- One fifth of the outer lining round a tube heater's coil. Two of the five places take this piece, the second turned end for end. 40 a year.
- Datum: the heater's axis at mid-length, and the segment's middle angle.
- Inside it: an inner lining of 152 mm outside radius. Outside it: a steel shell of 189 mm inside radius. End insulation starts at ±480 mm, the next segments at ±36°.
- Rows of ceramic spacers reach out to this lining at +18° and −42°. Heat mustn't find a joint behind them.
- The spacer at +18°, +5 mm from mid-length, has a round head 24.6 mm across that stands out to a radius of 168 mm. It fixes the coil lengthwise.
- Load: a 2 g shock along the axis in transport. The 20 kg element rests on four such heads, so each takes 20 × 2 × 9.81 / 4 = 98 N.
- The coil inside runs at up to 1,250 °C.

This piece insulates the coil and also holds it lengthwise. It is ceramic fibre board: a vacuum-formed profile, sawn to 960 mm, with one drilled pocket.

The section fills the space between inner lining and shell, from 152 to 189 mm radius, so the wall is 37 mm thick. It spans 72°. With edges at ±36°, neither joint lies behind a row of spacers; the nearest row is 6° away.

The pocket is 25 mm wide and 16 mm deep, which gives the head 0.2 mm of play all round. In a shock, 98 N presses on about 24.6 × 15.6 mm of fibre, or 0.26 MPa. A wide head keeps this low, because the board is soft; its grip is still to be tested. Behind the pocket about 21 mm of insulation remains.

The pocket is drilled along the head's own radius, at +18°, so the segment is pushed on in that direction. Turned end for end, the pocket moves to −18° and −5 mm, which suits the second place.

The model, in build123d:

```python
"""Outer segment."""

from functools import cache
from build123d import *

RIGHT = (1, 0, 0)
BACK = (0, 1, 0)
FRONT = (0, -1, 0)
FURNACE_L = 1372
MID_X = FURNACE_L / 2
AXIS_Z = 1028
COIL_R = 125
COIL_PITCH = 20
ZONE_TURNS = (10, 25, 10)
TURNS = sum(ZONE_TURNS)
COIL_L = TURNS * COIL_PITCH
ANCHOR_D = 25
ANCHOR_H = 16
ROWS = 6
SEGMENT_R = 152
SHELL_R = 190
SHELL_T = 1
LINING_L = 960
SEGMENTS = 5


def facing(point, way, x_way=None):
    """A place whose z axis points the given way."""
    return Location(Plane(origin=point, x_dir=x_way or (BACK if way[0] else RIGHT), z_dir=way))


HEATER = facing((MID_X, 0, AXIS_Z), RIGHT, FRONT)
ROW_ANGLES = [360 * (k + 0.5) / ROWS for k in range(ROWS)]
SPACER_ROWS = [[HEATER * Rot(0, 0, a) * Pos(COIL_R, 0, COIL_PITCH * (a / 360 + k - 0.5) - COIL_L / 2) for k in range(TURNS + 1)] for a in ROW_ANGLES]
ANCHOR_AT = [min(row, key=lambda at: abs(at.position.X - MID_X)) for row in SPACER_ROWS[1:-1]]
SEGMENT_AT = [HEATER * Rot(0, 0, 360 * k / SEGMENTS) * Rot(180 * (k > SEGMENTS / 2), 0, 0) for k in range(SEGMENTS)]
CUT = Mode.SUBTRACT
ON_BASE = (Align.CENTER, Align.CENTER, Align.MIN)


def outline_of(points, plane):
    """A sketch through points (u, v), or (u, v, radius) where the corner is round."""
    with BuildSketch(plane) as outline:
        Polygon(*[point[:2] for point in points], align=None)
        for u, v, radius in (point for point in points if len(point) == 3):
            fillet(outline.vertices().sort_by_distance((u, v, 0))[0], radius)
    return outline.sketch


def drill(places, screws, d, depth=12):
    """Holes under the screws, in the piece that stands at these places. Tapped holes have the thread's diameter."""
    with Locations(*[at.inverse() * screw * Pos(0, 0, -depth) for at in places for screw in screws]):
        Cylinder(d / 2, depth, align=ON_BASE, mode=CUT)


def lining(inside, outside, angle, length=LINING_L, middle=0):
    """A sector of the heater's wall, centred on the angle middle."""
    wall = [(inside, -length / 2), (outside, -length / 2), (outside, length / 2), (inside, length / 2)]
    revolve(outline_of(wall, Plane.XZ.rotated((0, 0, middle - angle / 2))), Axis.Z, angle)


def pocketed_segment(k):
    with BuildPart() as segment:
        lining(SEGMENT_R, SHELL_R - SHELL_T, 360 / SEGMENTS)
        drill(SEGMENT_AT[k:k + 1], [ANCHOR_AT[k - 1] * facing((SEGMENT_R - COIL_R + ANCHOR_H, 0, 0), RIGHT)], ANCHOR_D, 2 * ANCHOR_H)
    return segment.part


@cache
def make_outer_segment():
    return pocketed_segment(1)


result = make_outer_segment()
```
